- Middle plate of a drone's camera mount. It floats on soft bushes above the deck, and two risers on it carry the camera plate.
- Datum: drone's centre; y toward the tail.
- Bushes: (±58, 0), (±31, 27), (±16, −32). Each has a neck of 8 mm through the plate and 15 mm gel rings on both faces. The gel grips a 3 mm thickness.
- Front riser: M3 screws from above at (±11, −73.2).
- Rear riser: the same at (±37, 45), and 3.8 mm pegs at (±47.5, 29).
- Deck screws at (±15.5, −79.2) must stay open to a key from above.
- A power plug stands up from the deck at (0, 60.5), 8 × 16 mm.
- Round spacers, 6 mm thick and 12 mm high, stand on the deck at (±52.1, 42.1) and rise past the plate.
- Load: a 1.6 kg camera, 41 N at full thrust.
- 100 a year; dry use.

The supports lie in a narrow front, a wide middle and two rear corners, so the outline follows them: a nose, two wings and two arms.

The nose reaches y = −78 to hold the front riser. Its corners are cut off slantwise, which leaves the deck screws open to a key. Between the arms the edge is cut back to y = 30, well clear of the power plug. The arms' outer edges slant past the spacers, 2.4 mm from them.

The nose is the weakest place. With the camera far forward, at most all 41 N acts 41 mm ahead of the front bushes, where about 47 mm of width is left beside their holes: 1,680 N mm / 70 mm³ = 24 MPa. Phenolic laminate of 3 mm, good for about 100, is enough, and aluminium would only add mass.

Six 8 mm holes take the bushes' necks. Six of 4.2 mm take four press nuts and the two pegs. Two windows of 28 × 24 mm save weight, and so does a 10 mm hole at (0, 14), which takes no other part. The plate is routed from sheet.

The part in build123d (millimetres):

```python
"""Carrier. Floats on the gel bushes; its front corners leave the deck's nose screws free."""

from build123d import *

PLATE_T = 3
DAMPERS = ((58, 0), (31, 27), (16, -32))
GEL_NECK = 8
PRESS_NUT_HOLE = 4.2
TAIL_SCREW = (47.5, 29)
NOSE_FOOT = (11, -73.2)
TAIL_FOOT = (37, 45)


def pair(*points):
    """Each point on the left and on the right."""
    return [(side * x, y) for x, y in points for side in (-1, 1)]


def symmetric(*half):
    """A closed outline from its right half, given from front to rear."""
    return [*half, *[(-x, y) for x, y in reversed(half)]]


def corners(sketch, where=lambda x, y: True):
    """The vertices of a sketch at which its outline kinks."""
    ends = [(edge @ t, edge % t) for edge in sketch.edges() for t in (0, 1)]
    found = []
    for vertex in sketch.vertices():
        ways = [way for point, way in ends if (point - Vector(vertex)).length < 1e-4]
        if len(ways) == 2 and abs(ways[0].dot(ways[1])) < 0.9999 and where(vertex.X, vertex.Y):
            found.append(vertex)
    return found


RISER_SCREWS = pair(NOSE_FOOT, TAIL_FOOT)

with BuildPart() as carrier:
    with BuildSketch() as plan:
        Polygon(*symmetric((12, -78), (17.5, -72), (23, -47), (37, -23), (75, -4), (53, 17), (53, 30), (39.5, 53), (30, 48), (19, 30)), align=None)
        fillet(corners(plan, lambda x, y: y < -70), 3)
        fillet(corners(plan, lambda x, y: y < -10), 45)
        fillet(corners(plan, lambda x, y: abs(x) > 70), 10)
        fillet(corners(plan), 5)
        with Locations(pair((26, 2))):
            RectangleRounded(28, 24, 8, mode=Mode.SUBTRACT)  # lightening
    extrude(amount=PLATE_T)
    with Locations((0, 14)):
        Hole(5)
    with Locations(pair(*DAMPERS)):
        Hole(GEL_NECK / 2)
    with Locations(RISER_SCREWS + pair(TAIL_SCREW)):  # for four press nuts and the tail riser's two pegs
        Hole(PRESS_NUT_HOLE / 2)

result = carrier.part
```
